This part closes the top of an electronics box that hangs low inside a 3D printer, where loose pellets fall and a hand may press on it with 100 N. The box is 1043 mm long over its ends, and its open top measures 256.6 mm along a 13 degree slope. Lips 24 mm wide run along the two long edges. From the middle of the opening, M4 nuts sit in these lips at 169 and 507 mm to each side, 114.3 mm up and down the slope. The devices inside stay at least 10 mm below the opening. It is taken off for service. Yearly need: 40.

The lips and end walls support all four edges, so a flat sheet will do and no bends are needed. I laser-cut it from 1.5 mm stainless steel 304, which needs no coat.

The free span between the lips is about 209 mm. A push of 100 N in the middle bends a long plate of this thickness by roughly 0.0169 x 100 N x (209 mm)² / 59,700 N mm = 1.2 mm, well short of the devices.

The outline is 1043 x 256.6 mm, flush with the box, and its corners have a 2 mm radius so that they don't cut hands. Eight 4.5 mm holes match the nuts. They give M4 screws 0.25 mm of play all round, enough for a bent and welded box.

The model, in OpenSCAD:

```openscad
// Box lid.

$fn = 96;

eps = 0.01;

CLEAR_M4 = 4.5;  // clearance hole for M4
BOX_L = 1040;
BOX_W = 250;
BOX_SLOPE = 13;
BOX_T = 1.5;
LID_W = BOX_W / cos(BOX_SLOPE);
LID_R = 2;  // corner radius
LID_HOLES = [for (x = [-507, -169, 169, 507], s = [-1, 1]) [x, s * (LID_W / 2 - 14)]];

// A rectangle centred on the origin, its corners rounded.
module oblong(size, radius) {
    offset(r = radius)
        square([size[0] - 2 * radius, size[1] - 2 * radius], center = true);
}

module drill(points, d, depth) {
    for (p = points)
        translate([p[0], p[1], -eps])
            cylinder(d = d, h = depth + 2 * eps);
}

module lid() {
    difference() {
        linear_extrude(height = BOX_T)
            oblong([BOX_L + 2 * BOX_T, LID_W], LID_R);
        drill(LID_HOLES, CLEAR_M4, BOX_T);
    }
}

lid();
```
